The work surface of a vibration isolation table is a bonded sandwich. Two identical layers fill the space between its metal faces; this brief is for one layer.

- Space: 42.8 mm high for the two, between a stainless pan above and a steel plate below.
- Pan: 1194 x 908 mm outside, with 2 mm edges folded down all round. A solid 10 x 10 mm block fills each corner. Epoxy is poured round the layers afterwards and needs about 3 mm at the edges.
- Three threaded bosses, 16 mm wide with a weld round them, stand 6 mm above the steel plate. From the table's centre, x to the right and y to the rear, they are at (-420, -215), (368, -326) and (-500, 140) mm.
- Load: up to 2.25 kN over each of four 140 mm discs under the plate.
- The layer should deaden ringing, stay under 20 kg and be cheap.
- 300 layers a year.

MDF suits a thick, cheap filler that must not ring. At about 750 kg/m³ a layer weighs 17 kg. The load on it is light: 2250 N on a 140 mm disc is 0.15 MPa. Its weakness is moisture, and the epoxy round the edges keeps that out.

Each board is surfaced to 21.4 mm, half of the 42.8 mm, so that the pair fills the space between the bonded faces.

The outline is 1184 x 898 mm. That is 5 mm inside the pan's outer faces, or 3 mm from its folded edges, for the epoxy to run into. The corners are cut off by 12 mm, as square ones would hit the pan's corner blocks. This leaves 1.4 mm there.

Three pockets, 26 mm wide and 8 mm deep, are routed in the underside. They clear the bosses by 2 mm in height and leave 5 mm round them for the weld. Only the lower board needs them, but with both cut alike there is one part to make and no way to mix them up.

The model, in FreeCAD:

```python
"""Core board."""

import FreeCAD as App
import Part
from FreeCAD import Vector

TOP_L = 1194
TOP_D = 908
TOP_T = 50
PAN_T = 2
PAN_CORNER = 10
SKIN_T = 1.2
MASS_T = 4
CORE_INSET = 5
CORE_POCKET_D = 26
CORE_POCKET_H = 8
BOARD_T = (TOP_T - PAN_T - MASS_T - SKIN_T) / 2
GEOPHONES = [(-420, -215, 90), (368, -326, 70), (-500, 140, 55)]  # x and y of each boss; the third number is not used here


def core_outline():
    x = TOP_L / 2 - CORE_INSET
    y = TOP_D / 2 - CORE_INSET
    c = 2 * (PAN_CORNER - CORE_INSET) + 2
    points = [
        Vector(-x + c, -y, 0),
        Vector(x - c, -y, 0),
        Vector(x, -y + c, 0),
        Vector(x, y - c, 0),
        Vector(x - c, y, 0),
        Vector(-x + c, y, 0),
        Vector(-x, y - c, 0),
        Vector(-x, -y + c, 0),
    ]
    return Part.Face(Part.makePolygon(points + points[:1]))


t = BOARD_T
hole = CORE_POCKET_D
depth = CORE_POCKET_H

layer = core_outline().extrude(Vector(0, 0, t))
for g in GEOPHONES:
    layer = layer.cut(Part.makeCylinder(hole / 2, depth, Vector(g[0], g[1], 0)))

result = layer
Part.show(result)
```
